Small rod-end joints in the sewing machine use a GE4 spherical bearing: bore 4 mm, ball 5 mm wide with end faces 6.2 mm across. An M4 screw clamps the ball against a flat lever with about 2 kN. The bearing's outer ring sits in the middle of a link 4 mm thick, whose eye is up to 18 mm across.

While the machine runs, the link tips up to 16° each way about the ball's centre, and it must not touch the lever. Design what goes between ball and lever. At one joint a second one goes under the screw's head. That makes five in a machine, 1,500 a year, in light oil.

Tipped by 16°, the lowest edge of the link's eye comes 2 cos 16° + 9 sin 16° = 4.4 mm below the ball's centre. The ball itself reaches only 2.5 mm down. A spacer 2 mm long puts the lever's face at 4.5 mm, so the link clears it by 0.1 mm. Longer would only add bending to the M4 screw.

It is a plain ring. The 4.2 mm bore passes the screw, and the 6.5 mm outside covers the whole end face of the ball. The clamping force spreads over about 16 mm², or 125 MPa, which free-cutting steel carries. At 1,500 a year that steel also suits the lathe: turned from bar, drilled, parted off and blackened.

The part in FreeCAD (millimetres):

```python
"""Ball spacer."""

import FreeCAD as App
import Part
from FreeCAD import Vector

BALL_RISE = 4.5  # from a lever's face to the middle of its ball joint

bore = 4.2
outside = 6.5
high = BALL_RISE - 2.5

result = Part.makeCylinder(outside / 2, high).cut(Part.makeCylinder(bore / 2, high))
Part.show(result)
```
